The tail motor of an unmanned helicopter bolts to the right side of a thin, hollow plastic fin. We need the solid core that carries it, 120 a year.

From the fin's centre plane: the skins are 2 mm thick, with outer faces at ±13 mm. The right skin has a 33 mm hole on the motor's axis. The left skin has four 6.5 mm holes for the screws and a key. Between the skins, a printed block cups the core from the side of the fin's root, over about 105° of its round, in a hollow of 35.3 mm diameter.

The motor is 46 mm in diameter and has a flat foot with four M3 threads, 7 mm deep, on a 25 mm circle, set as a cross. It must not rest on the plastic.

The propeller's thrust, up to 22 N, presses the motor toward the fin; motor torque peaks at 0.9 N m. Motor and propeller weigh 0.19 kg. The core is bonded in. The tail is outdoors and vibrates.

Screwed straight to the skin, the motor would squeeze 2 mm of plastic and work loose. A metal core gives the screws something solid to clamp.

It is a round part, so it is turned from 6061 bar, and the four holes are drilled afterwards. The body is 35 mm in diameter and 21.7 mm long, which leaves 0.15 mm for glue at each skin and in the block's hollow.

On the right a 32.6 mm nose passes through the skin's hole and stands 1 mm proud of it. The motor's foot therefore rests on metal only. The shoulder behind the nose bonds to the inside of the skin.

Screws come from the left. Their heads sit in 6 mm counterbores, 7 mm left of the centre plane. From there to the motor's foot is 21 mm, so M3 x 25 screws engage by 4 mm and can't bottom in the 7 mm threads.

A 16 mm bore takes out about 13 g, which counts this far from the rotor.

CAD program (CadQuery, mm):

```python
"""Tail insert. Bonded between the fin's skins; it carries the motor"""

import cadquery as cq

SKIN = 2.0
GLUE_GAP = 0.15
FIN_HALF = 13
LEAD_IN = 0.4
TAIL_PCD = 25
TAIL_SEAT = 14
INSERT_D = 35
INSERT_BORE = 16
CLEAR = {3: 3.4, 4: 4.5, 5: 5.5}
INSERT_HALF = FIN_HALF - SKIN - GLUE_GAP
TAIL_SCREW_SEAT = -7

result = (
    cq.Workplane("XY", origin=(0, 0, -INSERT_HALF))
    .circle(INSERT_D / 2)
    .extrude(2 * INSERT_HALF)
    .faces("<Z")
    .edges()
    .chamfer(LEAD_IN)
    .faces(">Z")
    .workplane()
    .circle(INSERT_D / 2 - 1.2)
    .extrude(TAIL_SEAT - INSERT_HALF)
    .faces(">Z")
    .edges()
    .chamfer(LEAD_IN)
    .faces(">Z")
    .workplane()
    .hole(INSERT_BORE)
    .faces("<Z")
    .workplane()
    .polarArray(TAIL_PCD / 2, 0, 360, 4)
    .cboreHole(CLEAR[3], 6, INSERT_HALF + TAIL_SCREW_SEAT)
)
```
